- Four of these join a drone's pod to its wing, so 160 are needed a year.
- Datum: the seat where the wing rests, and the vertical axis of the M6 wing screw. Depths run down from the seat.
- The M6 x 30 screw comes from above, through 19 mm of metal in the wing.
- The lug passes a 15 mm hole in the wing's lower skin, which lies 6 to 12 mm below the seat.
- Below the wing it is fastened to an upright plywood frame, 4 mm thick, whose face is 8 mm from the axis. The frame has two 4.3 mm holes, at depths of 28 and 45.
- Load: 600 N up or down at 3.5 g.
- The wing is taken off for service, so the M6 thread is used again and again.

I saw the lug from 16 mm square bar of 6061-T6. Half of 16 is the 8 mm from axis to frame, so the bar's own face is the mounting face.

Only the top is milled: a round boss of 14 mm diameter, 0.5 mm clear in the skin's hole. The square part ends 15 mm below the seat, under the skin.

The wing screw reaches 11 mm into the lug. The tapped thread is 13 mm deep in a 16 mm blind hole, so the screw clamps before it bottoms.

In a thread cut straight into the aluminium, the steel screw would wear it out as the wing comes off again and again. So the hole takes a stainless wire thread insert, M6 x 12: it is drilled 6.3 mm, where a plain M6 thread needs 5 mm, and tapped for the insert. The insert is wound in to half a turn below the seat, so that the wing rests on the aluminium. The insert's thread is 7.3 mm across, which leaves over 3 mm of wall in the boss.

Two M4 threads go right through the bar at the frame's holes. The load acts 10 mm from the middle of the plywood: 600 N x 10 mm / 17 mm = 353 N of pull on a screw, which is light for an M4. The bar ends 8 mm below the lower one, at a total height of 53 mm.

The model, in CadQuery:

```python
"""Wing lug. z runs up, and the seat is at z = 233; the wing screw's axis is x = y = 0."""

import cadquery as cq

FITTING_Z = (233, 252)
BOSS_D = 14
LUG_HALF, LUG_Z, LUG_SCREW_Z = 8, (180, 218), (188, 205)

BOSS_THREAD, BOSS_DRILL = 13, 16  # depths
INSERT_THREAD, INSERT_DRILL = 7.3, 6.3  # diameters for a wire thread insert M6 x 12


def boss(body, top):
    """Adds a round boss with a blind hole for an M6 thread insert, which ends at z = top, to the body."""
    post = (
        cq.Workplane("XY", origin=(0, 0, top - 18))
        .circle(BOSS_D / 2)
        .extrude(18)
        .faces(">Z")
        .chamfer(0.5)
    )
    return (
        body.union(post)
        .faces(">Z")
        .workplane(origin=(0, 0, top))
        .hole(INSERT_THREAD, BOSS_THREAD)
        .faces(">Z")
        .workplane(origin=(0, 0, top))
        .hole(INSERT_DRILL, BOSS_DRILL)
    )


lug = (
    cq.Workplane("XY", origin=(0, 0, LUG_Z[0]))
    .rect(2 * LUG_HALF, 2 * LUG_HALF)
    .extrude(LUG_Z[1] - LUG_Z[0])
)
lug = boss(lug, FITTING_Z[0])
lug = lug.cut(
    cq.Workplane("XZ")
    .pushPoints([(0, z) for z in LUG_SCREW_Z])
    .circle(4 / 2)  # M4
    .extrude(2 * LUG_HALF, both=True)
)

result = lug
```
